- Role: lies loose on a stack of cone filter papers in a dispenser and keeps them seated.
- Datum: the top rim of a full stack, with z up.
- Papers: open cones, point down, with card rims 120 mm outside and mouths 107 mm across. Nothing should press into the top one.
- Tube round them: clear, 124 mm inside. The cap sinks in it as the stack goes down, and must not jam.
- Lid: it lies loose on the tube, with its underside 78 mm above the datum. A full stack should jump as little as possible when the machine is rolled over a sill.
- Dropper: below the tube, four scrolls bear the lowest paper's rim on ledges 150 mm below the datum. The papers nest 4 mm apart. At each turn, blades about 3 mm above the ledges slide into the gap under the next rim, and the lowest paper falls into the dripper held below. The cap must neither jam the scrolls nor fall through.
- Load: its own weight only. It is lifted out by hand at each refill.
- Dry, indoors, beside food.
- 100 a year.

Only the lid limits how far a full stack can jump, so the cap has to reach up to it. It is a hollow cone 74 mm high, which leaves 4 mm under the lid. The papers can rise no further than that without lifting the lid.

The rim is 120 mm outside and 113 inside, so it bears on the card rims alone, and nothing hangs into the top paper. It has 2 mm of room each side in the tube. The point is 6 mm across, but the fingers slip off it: the side leans 39° from upright, so a pinch needs a friction of 57 / 70 = 0.81 to hold, more than dry fingers can be counted on to give. So the cap is lifted by a cord from the lid.

A wall of about 2.5 mm keeps the cap near 50 g, light enough not to crush the rims. At 100 a year I print it in PA12. The cone stands on its rim, open below, so loose powder falls out.

The cord also keeps the cap off the last paper. Without it, the cap would lie flat on that rim and leave the blades no gap, so it would jam the scrolls or fall into the dripper. A 2 mm hole runs down through the point for a 1.5 mm nylon cord, knotted inside the cap and on top of the lid, with 140 mm free between point and lid. I ask the lid's designer for a 2 mm hole in the lid's middle to match. The cap then lifts out with the lid, and can sink no further than 140 - 78 + 74 = 136 mm below the datum, which is 14 mm above the ledges. The last three papers, at most 3 x 4 = 12 mm high, then lie without its weight and can hop on a sill. The cord pulls taut in the clear tube just before that, and is the sign to refill. The cord's slack hangs about 70 mm down the cone's 90 mm side, so it stays clear of the rim.

CAD program (build123d, mm):

```python
"""Stack cap. Lies on the papers' rims and keeps the stack seated."""

from build123d import *

def chamfered(section):
    """The corners (r, z) of a turned section given as (diameter, z) or (diameter, z, chamfer)."""
    points, out = [Vector(c[0] / 2, c[1]) for c in section], []
    for k, (p, corner) in enumerate(zip(points, section)):
        sides = (points[k - 1], points[(k + 1) % len(points)])
        out += [p + (q - p).normalized() * corner[2] for q in sides] if len(corner) > 2 else [p]
    return [(p.X, p.Y) for p in out]


def half_section(section):
    with BuildSketch(Plane.XZ) as sketch:
        Polygon(*chamfered(section), align=None)
    return sketch.sketch


# The point has a 2 mm hole for the cord that hangs the cap from the lid.
section = [(113, 0), (120, 0), (120, 4), (6, 74), (2, 74), (2, 70), (6, 70), (113, 4)]

with BuildPart() as piece:
    revolve(half_section(section), Axis.Z)

result = piece.part
```
